This part joins a vacuum bottle's stem to a shunt lug: 400 A, 6 kA for one second, live at 5 kV in a dry cabinet at 40 °C. We need 6,000 a year.

Take the lug's face as z = 0 and the stem's axis as x = y = 0, with the front at +x. The soft copper stem, 17.46 mm h7, comes down from above and ends about 8 mm over the lug, which runs on beneath it. On the lug, an M12 or 1/2 in stud stands at x = −85.5 and a 1/4 in pin at x = −29.5.

A 1/4-20 × 1 1/2 in screw along x, at y = −14.5, z = 17, tightens the grip with 6.3 kN. Its 12.4 mm washer bears at x = 19.5. Slack, the part slides by hand; tight, it resists 17 N m about the stem, time after time.

Stay within 50 mm wide and 28 mm high, with rounded outer edges. We forge and machine, but cannot cast conductor metals.

The grip must bend onto the stem and spring back, yet conduct well. Copper left soft by forging would stay bent, so I use CuCr1Zr, hot forged and aged to a yield of 270 MPa, then silver plated.

A 2.4 mm slit on the screw's side frees a jaw 15.9 mm high. A relief holds it 9.5 mm clear of the lug, and the relief's wall slants back 15° to keep its corner out of the wall that bends. The screw hole is clear through the jaw and threaded beyond the slit, so tightening draws the jaw in.

The bore is 17.52 mm before plating, which leaves at least 0.04 mm of play on the stem. It is finished after slitting, in case the ring springs. Chamfers and broken slit lips protect the stem.

The 9.5 mm tongue has a 13.5 mm hole that clears either stud and a 6.4 mm hole for the pin. Draft of 3° and 2 mm rounds suit the dies; only the contact face, the washer's seat, the holes and the slit are machined.

The model, in CadQuery:

```python
"""Body: x from the tongue's tip, so that the stem's axis stands at x = 99.5; y and z as in the brief."""

import cadquery as cq
from math import cos, radians, sin, sqrt, tan

LENGTH, WIDTH = 121, 45  # at the foot of the draft
HEIGHT = 25.4
TONGUE_T = 9.5
STEP_X = 79.5
RELIEF_X = 96.5  # on the side of the slit
RELIEF_SKEW = 15  # the relief slants back, so that it leaves no notch in the wall that bends
RELIEF_PLANE = cq.Plane(
    origin=(RELIEF_X, -WIDTH / 2, 0),
    xDir=(cos(radians(RELIEF_SKEW)), sin(radians(RELIEF_SKEW)), 0),
    normal=(sin(radians(RELIEF_SKEW)), -cos(radians(RELIEF_SKEW)), 0),
)
SHOULDER_R = 26
TIP_R = 3
CORNER_R = 3.5
STEP_R = 3
EDGE_R = 2
DRAFT = 3
RELIEF_DRAFT, RELIEF_R = 10, 2.5  # the die leaves the relief's wall leaning and its corners round
FACE_STOCK = 1
STEM_D = 17.46
PLAY, PLATING = 0.04, 0.01  # least play on the stem after plating, and the silver on each side
BORE_X = 99.5
BORE_D = STEM_D + PLAY + 2 * PLATING
BORE_CHAMFER = 1.6
MOUTH_D, MOUTH_CHAMFER = 21, 0.8  # the lower mouth is cleared of the relief's wall and chamfered
SLIT_W = 2.4
LIP_D, LIP_Y = 6, -6.2  # a scallop breaks both lips of the slit inside the bore
STUD_X, STUD_D = 14, 13.5  # bar or lug on an M12 or 1/2 in stud
PIN_X, PIN_D = 70, 6.4  # plain, for a 1/4 in locating pin
BOLT_Y, BOLT_Z = -14.5, 17
BOLT_D = 6.35
SEAT_X, SEAT_D = 119, 13  # spot face for the washer
CLEAR_D = 6.8  # through the jaw; the thread lies beyond the slit
THREAD_X = BORE_X - SLIT_W / 2 - 0.5  # the clearance hole runs on past the slit and leads the bolt in


def outline():
    """The body in plan, with its far corner cut back."""
    side = WIDTH / 2
    shoulder = (LENGTH, side - SHOULDER_R + sqrt(SHOULDER_R**2 - (LENGTH - BORE_X) ** 2))
    plan = (
        cq.Workplane("XY")
        .moveTo(0, side)
        .lineTo(0, -side)
        .lineTo(LENGTH, -side)
        .lineTo(*shoulder)
        .radiusArc((BORE_X, side), -SHOULDER_R)
        .close()
    )
    return (
        cq.Sketch()
        .face(plan.val())
        .vertices("<X")
        .fillet(TIP_R)
        .reset()
        .vertices(">X")
        .fillet(CORNER_R)
        .reset()
    )


def make_forging():
    """The body as forged and trimmed, with stock under the contact face."""
    step_top = STEP_X + (HEIGHT - TONGUE_T) * tan(radians(DRAFT))
    relief_top = (TONGUE_T + FACE_STOCK) * tan(radians(RELIEF_DRAFT))
    forging = (
        cq.Workplane("XY", origin=(0, 0, -FACE_STOCK))
        .placeSketch(outline())
        .extrude(HEIGHT + FACE_STOCK, taper=DRAFT)
    )
    # Step down to the tongue
    step = (
        cq.Sketch()
        .polygon([
            (0, TONGUE_T),
            (STEP_X, TONGUE_T),
            (step_top, HEIGHT),
            (LENGTH, HEIGHT),
            (0, 2 * HEIGHT),
            (0, TONGUE_T),
        ])
        .vertices(">>X[1] or >>X[2]")
        .fillet(STEP_R)
        .reset()
    )
    forging = forging.cut(
        cq.Workplane("XZ", origin=(0, WIDTH, 0)).placeSketch(step).extrude(2 * WIDTH)
    )
    # Relief that lifts the jaw off the mounting plane
    relief = (
        cq.Sketch()
        .polygon([
            (-WIDTH, -FACE_STOCK),
            (0, -FACE_STOCK),
            (relief_top, TONGUE_T),
            (WIDTH, TONGUE_T),
            (WIDTH, -HEIGHT),
            (-WIDTH, -FACE_STOCK),
        ])
        .vertices(">>X[1] or >>X[2]")
        .fillet(RELIEF_R)
        .reset()
    )
    forging = forging.cut(
        cq.Workplane(RELIEF_PLANE)
        .workplane(offset=-LENGTH)
        .placeSketch(relief)
        .extrude(2 * LENGTH)
    )
    # The upper and the lower rim are each one tangent chain, from the tip round the block
    return forging.edges("|Y").filter(lambda e: e.Center().x < TIP_R).fillet(EDGE_R)


# Contact face
body = make_forging().cut(cq.Workplane("XY").rect(3 * LENGTH, 2 * WIDTH).extrude(-HEIGHT))

# Stem bore, chamfered at both mouths
bore = (
    cq.Workplane("XZ", origin=(BORE_X, 0, 0))
    .polyline([
        (0, 0),
        (MOUTH_D / 2, 0),
        (MOUTH_D / 2, TONGUE_T),
        (BORE_D / 2 + MOUTH_CHAMFER, TONGUE_T),
        (BORE_D / 2, TONGUE_T + MOUTH_CHAMFER),
        (BORE_D / 2, HEIGHT - BORE_CHAMFER),
        (BORE_D / 2 + BORE_CHAMFER, HEIGHT),
        (0, HEIGHT),
    ])
    .close()
    .revolve(360, (0, 0, 0), (0, 1, 0))
)
body = body.cut(bore)

# Tongue holes
body = (
    body.copyWorkplane(cq.Workplane("XY", origin=(0, 0, TONGUE_T)))
    .pushPoints([(STUD_X, 0)])
    .hole(STUD_D)
    .pushPoints([(PIN_X, 0)])
    .hole(PIN_D)
)

# Pinch hole: spot faced, clear to just past the slit, then tapped through to the step
body = (
    body.copyWorkplane(cq.Workplane("YZ", origin=(LENGTH, 0, 0)))
    .pushPoints([(BOLT_Y, BOLT_Z)])
    .hole(SEAT_D, LENGTH - SEAT_X)
    .pushPoints([(BOLT_Y, BOLT_Z)])
    .hole(CLEAR_D, LENGTH - THREAD_X)
    .pushPoints([(BOLT_Y, BOLT_Z)])
    .hole(BOLT_D)
)

# Slit
body = body.cut(
    cq.Workplane("XY")
    .box(SLIT_W, WIDTH, HEIGHT, centered=(True, False, False))
    .translate((BORE_X, -WIDTH, 0))
)
body = (
    body.copyWorkplane(cq.Workplane("XY", origin=(0, 0, HEIGHT)))
    .pushPoints([(BORE_X, LIP_Y)])
    .hole(LIP_D)
)

result = body
```
